Small job, 480 a year. A control box of about 40 kg hangs on a steel wall by four M8 screws. Each screw passes the box's inner mounting panel (4 mm), then the box's back (2 mm sheet), then enters the wall.

Fan air leaves through slots in the back, so the box must stand 8 mm off the wall. The panel must stand 8 mm off the back. Design the piece that keeps these distances, two on each screw. It has to carry the screw's full clamping force, about 15 kN, without denting the sheet or creeping loose. Dry workshop air, up to 40 °C.

One piece serves both gaps because both are 8 mm. It is a plain ring: 20 mm outside, 9 mm bore for the M8 screw, 8 mm long.

The outside diameter comes from the sheet. At 15 kN the ring's 250 mm² of face presses with 60 MPa, which neither the 2 mm steel sheet nor the ring minds. A plastic spacer would creep under that pressure and let the screw go slack.

I turn it from 20 mm bar in 6061-T6, so the outside needs no cut: drill, face and part off. Both ends are faced square, since four of these stacks decide whether the panel sits flat.

The model, in FreeCAD:

```python
"""Box spacer."""

import FreeCAD as App
import Part
from FreeCAD import Vector

CLEAR = {3: 3.4, 4: 4.5, 5: 5.5, 6: 6.6, 8: 9, 10: 11, 12: 13.5, 16: 17.5, 20: 22}
BOX_GAP = 8

outside = 20
bore = CLEAR[8]
length = BOX_GAP

spacer = Part.makeCylinder(outside / 2, length)
result = spacer.cut(Part.makeCylinder(bore / 2, length))
Part.show(result)
```
